Behind each wheel of a four-wheeled robot, a removable panel closes the body's side. The four corners are mirror images of each other. Eight panels are needed a year.

Datum: the wheel's axle; x toward the robot's nearer end, z up.

- A fixed round bearing housing, 116 mm across, stands out through the panel on the axle.
- M5 threads lie in one flat plane. Top row: z = 232, x = -152.5, -48.5, 55.5 and 159.5. Bottom: z = -65, x = ±110. End column: x = 178.5, z = -4, 60, 124 and 188.
- The next panel's edge is at x = -165, the body's end at x = 198.5. The deck's underside is at z = 256, the floor's at z = -84.
- The tyre turns 13 mm outside the panel's face.
- Mud, stones, showers. Hands touch the edges when it is removed.

All fixing points lie in one plane, so the panel stays flat: 2 mm 5052, cut by laser. A flat piece can be turned over, so one shape serves all four mirrored corners. Either face may then lie outside. That is why both edges of the rim are broken on the router before powder coating.

The panel is 363 × 334 mm and leaves a 0.5 mm gap to its neighbour. Under the deck, which reaches out over it, it leaves 1 mm: with its top edge at z = 256, right on the deck's underside, a coat of paint or a slightly high thread would make it jam. The opening for the bearing housing is 118 mm, 1 mm clear all round, so once the wheel is off, the panel lifts off over the housing without disturbing the bearing.

Ten 5.5 mm holes follow the frame's threads. With 2 mm of sheet and button heads 2.75 mm high, more than 10 mm stay free to the tyre. Folded stiffening edges would have made the panel handed.

CAD program (build123d, mm):

```python
"""Wheel panel.

x counts from midway between the robot's axles and z from the ground: the wheel's axle is at x = 336.5, z = 184.
"""

import math
from build123d import *

THIN = 2
CLEAR = {2: 2.4, 3: 3.4, 4: 4.5, 5: 5.5, 6: 6.6, 8: 9, 16: 16.3, 22: 22.3}
TYRE_R = 184
WHEELBASE = 673
AXLE_X = WHEELBASE / 2
HOUSING_D = 116
BODY_X = 535
TOP_Z = 440
END_X = BODY_X - THIN
FRAME_SCREW = 18
DOOR_X, PANEL_Z, PANEL_GAP = 171.5, 105, 0.5
DECK_GAP = 1  # under the deck, for the coat and the tolerances
PANEL_ROWS, PANEL_TOP_ROW, PANEL_LOW_ROW = (180, 244, 308, 372), 416, 119
CUT = Mode.SUBTRACT


def outline(*corners):
    """A sketch through corners (x, y) or (x, y, radius)."""
    points, runs = [Vector(*c[:2]) for c in corners], []
    for k, corner in enumerate(corners):
        here, radius = points[k], corner[2] if len(corner) > 2 else 0
        back, on = (points[k - 1] - here).normalized(), (points[(k + 1) % len(points)] - here).normalized()
        half = math.radians(back.get_angle(on)) / 2
        reach, inset = radius / math.tan(half), radius / math.sin(half) - radius
        runs.append([here + back * reach, here + (back + on).normalized() * inset, here + on * reach] if radius else [here])
    edges = []
    for run, following in zip(runs, runs[1:] + runs[:1]):
        if len(run) == 3:
            edges.append(Edge.make_three_point_arc(*run))
        if (run[-1] - following[0]).length > 1e-6:
            edges.append(Edge.make_line(run[-1], following[0]))
    return Face(Wire(edges))


def box_sketch(x0, x1, y0, y1, r=0):
    return outline((x0, y0, r), (x1, y0, r), (x1, y1, r), (x0, y1, r))


PANEL_TOP_X = (184, 288, 392, 496)
WHEEL_PANEL_LOW_X = (AXLE_X - 110, AXLE_X + 110)

with BuildPart() as panel:
    with BuildSketch(Plane.XZ):
        add(box_sketch(DOOR_X + PANEL_GAP, BODY_X, PANEL_Z, TOP_Z - DECK_GAP, 1))
        with Locations((AXLE_X, TYRE_R)):
            Circle(HOUSING_D / 2 + 1, mode=CUT)
        with Locations(*[(x, PANEL_TOP_ROW) for x in PANEL_TOP_X], *[(x, PANEL_LOW_ROW) for x in WHEEL_PANEL_LOW_X], *[(END_X - FRAME_SCREW, z) for z in PANEL_ROWS]):
            Circle(CLEAR[5] / 2, mode=CUT)
    extrude(amount=THIN / 2, both=True)

result = panel.part
```
